A gear at the rear end of a tubular drive shaft, in the oil bath of a robot's elbow. It turns the shaft that tilts the wrist. Datum: the rear end of the teeth on the idler that drives it; distances run forward.

- Idler: 37 teeth, module 1.5, from 0 to 12 mm, 52.5 mm between centres. The train's ratio requires 33 teeth here.
- Shaft: 25.008 mm, with a 3 mm key between 6.5 and 16.5 mm.
- A circlip on the shaft faces forward at -1 mm.
- A sealed 25 × 37 mm ball bearing begins at 42 mm. Its inner ring, up to 28.8 mm across, has to be held along the shaft; its outer ring, from 33.6 mm across, turns at another speed and takes the seals along.
- Over the last 4 mm before the bearing, screw heads circle outside a diameter of 43 mm.
- Up to 0.7 N m at 3,000 rpm, both ways.
- 400 needed a year.

Between circlip and bearing there are 43 mm, and the teeth need only a third of that. I let the gear's own hub fill the rest, which saves a loose spacer and holds the bearing's inner ring.

The teeth are 14 mm wide, 1 mm beyond the idler on both sides, so small errors along the shaft cost no contact. The hub is 32 mm in diameter. That leaves 2 mm above the keyway, stays inside the bearing's outer ring at 33.6 mm and passes well within the circling screw heads. But at that size right up to the bearing, it would reach 1.6 mm past the edge of the inner ring, which is 28.8 mm across, and over a seal that turns with the outer ring and lies only about 0.3 mm deeper. So the last 1 mm of the hub is turned down to 27.8 mm and touches the inner ring alone, which leaves about 1.3 mm between the full hub and the seal. The keyway's top lies at 28 mm across, so the keyway is open there, with no thin skin left over it.

The bore is drawn at the shaft's own 25.008 mm, which leaves no play. It has to be ground to between 25.013 and 25.023 mm, so that the wheel slides on and still runs true. The keyway goes right through. Load is slight: 0.7 N m at 24.75 mm radius is 28 N.

Wear over years of running matters more, so it is 16MnCr5, turned, hobbed, case-hardened and ground in the bore.

The part in FreeCAD (millimetres):

```python
"""Bend wheel. z runs forward along the shaft; the brief's datum, the rear end of the idler's teeth, lies at z = 88."""

import math
import FreeCAD as App
import Part
from FreeCAD import Vector

Z, ORIGIN = Vector(0, 0, 1), Vector(0, 0, 0)
K5 = 0.008
PRESSURE_ANGLE, BACKLASH = 20, 0.08


def polar(radius, degrees):
    angle = math.radians(degrees)
    return Vector(radius * math.cos(angle), radius * math.sin(angle), 0)


def half_section(points):
    return Part.Face(Part.makePolygon([Vector(r, 0, z) for r, z in points + points[:1]]))


def half_tooth(module, teeth, radius):
    """Half the angle of an involute tooth at a radius, in degrees."""
    pitch = module * teeth / 2
    rolls = [math.acos(min(1, pitch * math.cos(math.radians(PRESSURE_ANGLE)) / r)) for r in (pitch, radius)]
    at_pitch, here = [math.tan(a) - a for a in rolls]
    return math.degrees((math.pi * module / 2 - BACKLASH) / (2 * pitch) + at_pitch - here)


def tooth_outline(module, teeth, z):
    """The outline of a spur gear's teeth, at height z. A tooth points along +X."""
    pitch, edges = module * teeth / 2, []
    root, tip = pitch - 1.25 * module, pitch + 1.05 * module
    foot = pitch * math.cos(math.radians(PRESSURE_ANGLE))
    middle = (2 * foot + tip) / 3

    def point(k, side, r):
        return polar(r, 360 * k / teeth + side * half_tooth(module, teeth, r)) + Z * z

    for k in range(teeth):
        edges += [
            Part.LineSegment(point(k, -1, root), point(k, -1, foot)).toShape(),
            Part.Arc(point(k, -1, foot), point(k, -1, middle), point(k, -1, tip)).toShape(),
            Part.LineSegment(point(k, -1, tip), point(k, 1, tip)).toShape(),
            Part.Arc(point(k, 1, tip), point(k, 1, middle), point(k, 1, foot)).toShape(),
            Part.LineSegment(point(k, 1, foot), point(k, 1, root)).toShape(),
            Part.LineSegment(point(k, 1, root), point(k + 1, -1, root)).toShape(),
        ]
    return Part.Face(Part.Wire(edges))


ROLL_MODULE = 1.5
ROLL_WIDTH = 12
ROLL_FACE = 196
ROLL_REDUCER_INPUT_FACE = 50 + 4
BEND_TEETH = 33
BEND_GEAR_X = 100
TAIL_BEARING = (25, 37, 7)
ROLL_GEAR_X = ROLL_FACE - ROLL_REDUCER_INPUT_FACE
TAIL_SHOULDER = ROLL_GEAR_X - ROLL_WIDTH + TAIL_BEARING[2]
TAIL_SEAT = TAIL_SHOULDER - TAIL_BEARING[2]

start = BEND_GEAR_X - ROLL_WIDTH - 1
gear_end = BEND_GEAR_X + 1
length = TAIL_SEAT - start
tip = ROLL_MODULE * (BEND_TEETH + 2) / 2
hub = 32 / 2
# The hub's last 1 mm touches the bearing's inner ring alone, clear of the seal. It is less than 28 across, so that the keyway opens it
nose = 27.8 / 2
bore = (TAIL_BEARING[0] + K5) / 2
chamfer, nose_chamfer = 0.5, 0.4

section = half_section([
    (bore + chamfer, start),
    (tip - chamfer, start),
    (tip, start + chamfer),
    (tip, gear_end - chamfer),
    (tip - chamfer, gear_end),
    (hub, gear_end),
    (hub, TAIL_SEAT - 1 - chamfer),
    (hub - chamfer, TAIL_SEAT - 1),
    (nose, TAIL_SEAT - 1),
    (nose, TAIL_SEAT - nose_chamfer),
    (nose - nose_chamfer, TAIL_SEAT),
    (bore + chamfer, TAIL_SEAT),
    (bore, TAIL_SEAT - chamfer),
    (bore, start + chamfer),
])
# The seam of the turned faces lies in a tooth gap and within the keyway
section.rotate(ORIGIN, Z, 180 / BEND_TEETH)
blank = section.revolve(ORIGIN, Z, 360)

teeth = tooth_outline(ROLL_MODULE, BEND_TEETH, start).extrude(Z * length)

key = 3
keyway_top = (TAIL_BEARING[0] + key) / 2
keyway = Part.makeBox(keyway_top, key, length, Vector(0, -key / 2, start))

result = blank.common(teeth).cut(keyway).removeSplitter()
Part.show(result)
```
